A gimbal motor turns a camera yoke about a level axis, and this part links the two through a support bearing. Measured forward from the motor's rotating face, the bearing's rear side is at 4 mm and the yoke's 3 mm plate at 12 mm. The motor has a 5 mm centre bore and four M3 threads on a 25 mm circle; the plate has an 11 mm opening and matching 3.4 mm holes. The bearing is 35 x 47 x 7 mm, and behind it a fixed lip with 43 mm bore surrounds the part. In a hard landing the yoke pulls down with 48 N, 145 mm ahead of the bearing's middle, and the motor's rear bearing is 25 mm behind it. The axis swings 45° each way; 40 a year.

The lever makes the bearing's load far larger than the yoke's 48 N: 48 x (145 + 25) / 25 = 326 N. Its seat must also run true with the motor, so the hub is turned from 6061-T6: front spigot, journal and shoulder in one chucking, then the rear spigot in a second, set true to the journal.

A 4.95 mm spigot centres it in the motor's bore. The 38 mm shoulder is 4 mm long: it sets the bearing's place, bears on the inner ring only and turns freely inside the 43 mm lip. The journal is 35.01 mm, a 0.01 mm press fit, with a 0.5 mm lead-in. It runs on to 12 mm, so the plate stays 1 mm clear of the bearing.

A 10.8 mm spigot in front centres the plate. Four 3.2 mm holes go right through, and one set of screws clamps plate and hub to the motor. The hub is otherwise solid, which keeps it stiff.

The model, in FreeCAD:

```python
"""Roll hub. It lies on the roll motor's bell at z = 0 and runs in the support bearing. One spigot centres it on the bell, the other centres the roll plate."""

import math
import FreeCAD as App
import Part
from FreeCAD import Vector

M3_CLOSE = 3.2
LEAD_IN, EDGE, PRESS, SLIP = 0.5, 0.3, 0.02, 0.05
MOTOR_PCD = 25
MOTOR_OPENING = 11
ROLL_BORE = 35
ROLL_JOURNAL = ROLL_BORE + PRESS / 2
ROLL_HUB_L, ROLL_SHOULDER, BELL_BORE = 12, (38, 4), 5
SPIGOT_D, SPIGOT_L = MOTOR_OPENING - 0.2, 2  # diameter of the front spigot, in the plate's opening; length of both spigots


def polar(r, angle, side=0.0):
    """The point r along a direction and so far to its left."""
    c, s = math.cos(math.radians(angle)), math.sin(math.radians(angle))
    return r * c - side * s, r * s + side * c


def section(points):
    """A half section of (radius, height) corners, to be revolved about z."""
    corners = [Vector(x, 0, z) for x, z in points]
    return Part.Face(Part.makePolygon(corners + corners[:1]))


MOTOR_HOLES = [polar(MOTOR_PCD / 2, a) for a in (0, 90, 180, 270)]

back, front, r, (shoulder, step) = (BELL_BORE - SLIP) / 2, SPIGOT_D / 2, ROLL_JOURNAL / 2, ROLL_SHOULDER
end = ROLL_HUB_L + SPIGOT_L
hub = section([(0, -SPIGOT_L), (back - EDGE, -SPIGOT_L), (back, EDGE - SPIGOT_L), (back, 0), (shoulder / 2, 0), (shoulder / 2, step), (r, step), (r, ROLL_HUB_L - LEAD_IN),
               (r - LEAD_IN, ROLL_HUB_L), (front, ROLL_HUB_L), (front, end - EDGE), (front - EDGE, end), (0, end)]).revolve(Vector(0, 0, 0), Vector(0, 0, 1), 360)
hub = hub.cut([Part.makeCylinder(M3_CLOSE / 2, end + SPIGOT_L, Vector(x, y, -SPIGOT_L)) for x, y in MOTOR_HOLES])

result = hub
Part.show(result)
```
